A gripper's finger link needs a face plate that hides the metal and stops the finger's pin from working out sideways.

Origin at the link's pivot, y along the link. The link is a flat plate from x = -4.5 to 10.5, and it ends at y = 68. Its outer front corner is cut off from (10.5, 63) to (3, 68), and the front corners are rounded 3 and 4 mm. The finger's 4 mm pin is at (0, 62), its end 0.5 mm below the link's outer face. The pivot pin, also 4 mm, stands out through the link at the origin into the housing and must stay free.

Link and housing are 1.5 mm apart, and the link swings past the housing without touching. The pin has a press fit, so this part sees almost no load. Make 16,000 a year.

With 1.5 mm between link and housing, a 1 mm sheet leaves 0.5 mm to swing in. A screw head would not fit there, so the cover is glued flat to the link. ABS bonds well and needs no paint. A flat outline in thin sheet is cut on a steel-rule die, which costs far less than a mould.

The cover follows the link's edge exactly along the sides and round the front, so nothing stands out to catch. It closes over the finger's pin at y = 62. If the press fit ever loosens, the pin can move only 0.5 mm before it meets the cover.

At the back it starts at y = 6, which is 4 mm clear of the pivot pin's surface. That makes a plain straight edge do, with no hole to line up when gluing. The two rear corners are rounded 1 mm.

The model, in FreeCAD:

```python
"""Link cover."""

import math

import FreeCAD as App
import Part
from FreeCAD import Vector

LINK = 62
OUTER_LINK = [(-4.5, -6, 4), (10.5, -6, 8), (10.5, LINK + 1, 3), (3, LINK + 6, 4), (-4.5, LINK + 6, 4)]


def outline(corners):
    """A polygon; a corner's third number is its radius."""
    points = [Vector(x, y, 0) for x, y, r in corners]
    arcs = []
    for i, (x, y, r) in enumerate(corners):
        p = points[i]
        to_previous = (points[i - 1] - p).normalize()
        to_next = (points[(i + 1) % len(points)] - p).normalize()
        half = to_previous.getAngle(to_next) / 2
        length = r / math.tan(half)
        inward = (to_previous + to_next).normalize()
        arcs.append((p + to_previous * length, p + inward * (r / math.sin(half) - r), p + to_next * length))

    edges = []
    for i, (start, middle, end) in enumerate(arcs):
        edges.append(Part.Arc(start, middle, end).toShape())
        edges.append(Part.LineSegment(end, arcs[(i + 1) % len(arcs)][0]).toShape())
    return Part.Face(Part.Wire(edges))


cover = outline([(-4.5, 6, 1), (10.5, 6, 1), *OUTER_LINK[2:]]).extrude(Vector(0, 0, 1))

result = cover
Part.show(result)
```
